We need the bar that ties the front and rear legs together on one side of a crop-spraying drone.

Measure from the bar's middle. At each end it enters a socket of 18.3 mm bore, 30 mm deep, whose floor lies 174 mm from the middle. Each socket has a 4.5 mm cross hole for an M4 screw, 9 mm from its floor; the two holes are parallel. A sleeve 44 mm long, also of 18.3 mm bore, slides on from one end and is bonded at the middle, where a cross member joins. All three joints are glued with epoxy and want a bond line of about 0.15 mm.

In a hard landing the estimated worst bending is 85 N m, outside the sockets. Mass counts. The bar is exposed to farm chemicals and washing. Quantity: 400 a year.

An 18 mm round tube leaves 0.15 mm all round in the 18.3 mm bores, which is the bond line asked for. It is stock 6061-T6, sawn square to 348 mm so that its ends reach both socket floors, then painted with the bonded seats left bare.

The wall follows from the 85 N m. At 2.5 mm the section modulus is 417 mm³ and the stress 204 MPa, against 240 at yield. A 2 mm wall has 363 mm³ and would see 234 MPa, which leaves almost nothing. The bending figure is an estimate, so a loaded test should confirm it.

The only holes are one of 4.5 mm through each end, 9 mm in, where the socket surrounds the tube. The middle is left undrilled and relies on the bonded sleeve, since a hole there would weaken the tube where the cross member loads it.

The model, in FreeCAD:

```python
"""Side rail."""

import FreeCAD as App
import Part
from FreeCAD import Vector

M3, M4, M5, M6 = 3, 4, 5, 6
CLEAR = {M3: 3.4, M4: 4.5, M5: 5.5, M6: 6.6}
LEG_D = 18
LEG_Y = 190
RAIL_WALL = 2.5
LEG_SOCKET = (16, 46)
SOCKET_BOLT = 9  # from the floor
RAIL_L = 2 * (LEG_Y - LEG_SOCKET[0])


def tube(d, wall, start, end):
    """A length of tube along x."""
    outer = Part.makeCylinder(d / 2, end - start)
    inner = Part.makeCylinder(d / 2 - wall, end - start)
    length = outer.cut(inner)
    # z turns to x, x to y: the seams lie at the side, clear of the bolt holes
    length.Placement = App.Placement(
        Vector(start, 0, 0), App.Rotation(Vector(1, 1, 1), 120)
    )
    return length


wall = RAIL_WALL
length = RAIL_L

part = tube(LEG_D, wall, -length / 2, length / 2)
for x in (-length / 2 + SOCKET_BOLT, length / 2 - SOCKET_BOLT):
    part = part.cut(Part.makeCylinder(CLEAR[M4] / 2, 2 * LEG_D, Vector(x, 0, -LEG_D)))

result = part
Part.show(result)
```
